- One of 17 blades that aim the air of a portable heating and cooling unit; 5,100 a year.
- Datum: the pivot axis, at the middle of the blade's length.
- Uprights: inner faces at ±231 mm, 2 mm thick, with 2.9 mm pivot holes.
- Pivots: spring pins 2.5 × 16 mm (2.8 mm when free), driven in from outside the uprights.
- Brake: sponge 4 mm thick on each upright. The blade's end must squeeze it by about a third, to hold any angle.
- Neighbouring pivots are 20.6 mm away; the frame lies 12.7 mm from the end pivots. The blade must turn right round.
- Loads: air at 6 m/s, and a finger pushing with 7 N at mid-length.
- Air from cold and damp to nearly 80 °C.
- A 12.5 mm ball should not pass between blades.

At 5,100 a year, an extruded bar sawn to length is the obvious route: aluminium 6063-T6, powder coated.

**Width.** At 18 mm it clears the next blade by 2.6 mm when both stand upright, and the frame by 3.7 mm.

**Thickness.** The middle is 5 mm thick, which leaves 1.25 mm of metal round a 2.5 mm bore; the edges taper to 1.4 mm. A 7 N push bends the blade by 7 × 457³ / (48 × 69,000 × 92) = 2.2 mm, and it springs back.

**Length.** 456.6 mm leaves 2.7 mm at each end, so the sponge is squeezed by 1.3 mm.

**Ends.** The bores are 10.5 mm deep for 9.5 mm of pin. The other 6.5 mm crosses sponge and upright and shows 1.8 mm outside. Drilling comes after coating, so no powder spoils the press fit.

Level blades leave gaps of 15.6 mm, so by themselves they miss the target for the 12.5 mm ball, by 3.1 mm, and the fan runs behind. The designer of the grille's frame is therefore asked for a stainless welded mesh across the whole opening of 462 × 355 mm, held on all four sides, with its front 15 mm behind the pivots. Wire of 1 mm at 12.7 mm pitch leaves holes of 11.7 mm, which stop the ball, and the blades turn 6 mm clear of it. The frame doesn't have this mesh yet, and the grille must not be made without it, because it keeps the ball from the fan. The model below draws only the blade.

The model, in CadQuery:

```python
"""Blade."""

import cadquery as cq

GRILLE = (462, 355)
BLADE = (18, 5)
STRIP, SQUEEZE = (350, 14, 4), 1.3  # EPDM sponge that brakes the blades
PIN_D = 2.5
PIN_IN = 9.5
BLADE_L = GRILLE[0] - 2 * (STRIP[2] - SQUEEZE)

BLADE_SECTION = [(-BLADE[0] / 2, -0.7), (-2, -BLADE[1] / 2), (2, -BLADE[1] / 2), (BLADE[0] / 2, -0.7)]
BLADE_SECTION += [(-y, -z) for y, z in BLADE_SECTION]

blade = (
    cq.Workplane("YZ")
    .polyline(BLADE_SECTION)
    .close()
    .extrude(BLADE_L / 2, both=True)
    .faces(">X")
    .workplane(origin=(0, 0, 0))
    .hole(PIN_D, PIN_IN + 1)
    .faces("<X")
    .workplane(origin=(0, 0, 0))
    .hole(PIN_D, PIN_IN + 1)
)

result = blade
```
